A round hatch in the top of a small floating aircraft needs a lid that a trainee lifts off to reach the battery. With the lid's sealing plane as datum, the opening is 76 mm across, the recess round it 86.6 mm, and a sponge ring of 82 mm mean diameter pushes up with 26 N. Inside the ring, the raised edge of the opening stands 0.2 mm below the closed lid. The surrounding dome has a radius of 180 mm and would peak 6.7 mm above that plane; four latches, whose undersides slope up by 0.4 mm to the sides of their tips, sweep 0.2 mm above the dome and press down at radius 38.8 mm with 6.4 N each, after riding up over the edge of a lid that the seal has lifted by 0.8 mm. It may carry a 100 g load, works in rain, and is made 2,000 times a year.

The lid has to spread four latch forces evenly along a soft seal and stay light. A dome does that with little material, so it is an ABS moulding with a 1.8 mm crown that follows the 180 mm radius, 0.2 mm proud to meet the latches.

It is 86 mm across, 0.3 mm clear of the recess all round. Its flat underside covers the seal, and the latches press only 2.2 mm inside the seal's line, where the rim is 2.7 mm thick. The outer 3 mm of the top rounds down by 0.6 mm, so that a latch, with the 0.4 mm of its own slope, can ride up onto a lid lifted by as much as 1 mm.

A spigot 3 mm deep and 1.2 mm thick guides the lid into the opening, 0.4 mm clear all round. With the latches open, a press on the rim tips the lid over the opening's raised edge, and its far side comes up to be taken hold of. The mould is fed in the middle of the underside, away from the sealing face, and the sprue is milled off.

The model, in CadQuery:

```python
"""Hatch lid, modelled with its sealing face at z = 0. The hull's heights below, LID_Z among them, count from the seam between the hull's two halves, 22.3 under that face."""

import math
import cadquery as cq

CROWN = 29  # top of the dome
DOME_RADIUS = 180
LID_D = 86
LID_PROUD = 0.2  # lid and latches stand this far over the dome, so that the latches swing clear of it
LID_WALL = 1.8
LID_ROUND = (3, 0.6)  # how wide and how deep its rim rounds off, for the latches to ride up
LID_Z = 22.3  # the lid's sealing face
SPIGOT_WALL, SPIGOT_H, SPIGOT_GAP = 1.2, 3, 0.4
OPENING_D = 76
EDGE_BREAK = 0.3


def height(r, wall=0):
    """How far the dome stands off the seam at radius r."""
    return CROWN - DOME_RADIUS + math.sqrt((DOME_RADIUS - wall) ** 2 - r**2)


edge, outer = LID_D / 2, OPENING_D / 2 - SPIGOT_GAP
inner, foot, datum = outer - SPIGOT_WALL, -SPIGOT_H, LID_Z - LID_PROUD
top, under = (lambda r: (r, height(r) - datum)), (lambda r: (r, height(r, LID_WALL) - datum))
wide, deep = LID_ROUND
rim = (edge - 0.05, top(edge)[1] - deep)

result = (
    cq.Workplane("XZ")
    .moveTo(*top(0))
    .threePointArc(top((edge - wide) / 2), top(edge - wide))
    .tangentArcPoint(rim, relative=False)
    .lineTo(edge, 0)
    .lineTo(outer, 0)
    .lineTo(outer - 0.05, foot + EDGE_BREAK)
    .lineTo(outer - EDGE_BREAK, foot)
    .lineTo(inner + 0.1, foot)
    .lineTo(*under(inner))
    .threePointArc(under(inner / 2), under(0))
    .close()
    .revolve(360, (0, 0, 0), (0, 1, 0))
)
```
